The power board of a foam-bodied drone needs a firm base in the nose, because crews push and pull battery plugs on it before and after each flight.

Datum: the board's centre; y aft, mm.

- The board stands on four M3 spacers at 50 (across) x 48, screwed from below.
- Both side walls have a groove 3.4 high. Its bottom is 29.2 from the centreline at y -39.2, 34.2 at y -20.2 and 44.7 at y 60.2, with straight lines between. The part is glued in as the two body halves close.
- From y -16 to 54 the groove's lips reach 6 over the part's edge, above and below; their lead-in leaves 3 of that flat. Ahead of y -16 the groove runs only through a frame 4 thick at y -34; the wall there stands 1 to 2 clear of the part.
- Plug force: 50 N, up or down, on one battery plug at a time. The two plugs stand 11 to each side of the centreline at y 22.
- Keep it light.
- Quantity: 2,000 a year.

The floor has to carry a hand's push into soft foam walls without bending. Birch plywood, 3 mm thick, is stiff and light and glues well to foam. A laser cuts the outline, holes and openings in one pass with no tooling.

The edge follows the groove with 0.2 mm to spare, and the thickness leaves 0.4 mm in height for glue. The part is 99 mm long and widens from 58 to 89 mm. Along the lips alone, two strips about 70 x 3 mm share the 50 N. Each plug is 11 mm off centre, so the nearer strip takes about 32 N, which is about 0.15 MPa on the foam.

Four 3.4 mm holes pass the M3 screws. Two windows, 36 x 52 and 58 x 18 mm with 7 mm corners, take out nearly two fifths of the area. They leave 5 mm of wood beside the screw holes and a 9 mm bar between them, so the load still has a direct path to both walls.

The model, in FreeCAD:

```python
"""Nose floor. y runs aft, with the board's centre at BOARD_Y and not at 0; z = 0 is the underside."""

import FreeCAD as App
import Part
from FreeCAD import Vector

PLY = 3
M3_CLEAR = 3.4
FLOOR = [(29, -293), (34, -274), (44.5, -194)]
FLOOR_WINDOWS = [(-255, 36, 52), (-211, 58, 18)]  # y, width, length
BOARD_Y = -254
BOARD_HOLES = (50, 48)


def outline(points):
    corners = [Vector(x, y, 0) for x, y in points]
    return Part.Face(Part.makePolygon([*corners, corners[0]]))


def both_sides(half):
    return [*half, *((-x, y) for x, y in reversed(half))]


def windows(rows):
    cutters = []
    for y, width, length in rows:
        box = Part.makeBox(width, length, PLY, Vector(-width / 2, y - length / 2, 0))
        upright = [e for e in box.Edges if e.BoundBox.ZLength > PLY / 2]
        cutters.append(box.makeFillet(7, upright))
    return cutters


floor = outline(both_sides(FLOOR)).extrude(Vector(0, 0, PLY))
holes = [
    Part.makeCylinder(M3_CLEAR / 2, PLY, Vector(i * BOARD_HOLES[0] / 2, BOARD_Y + j * BOARD_HOLES[1] / 2, 0))
    for i in (-1, 1)
    for j in (-1, 1)
]
for cutter in holes + windows(FLOOR_WINDOWS):
    floor = floor.cut(cutter)

result = floor
Part.show(result)
```
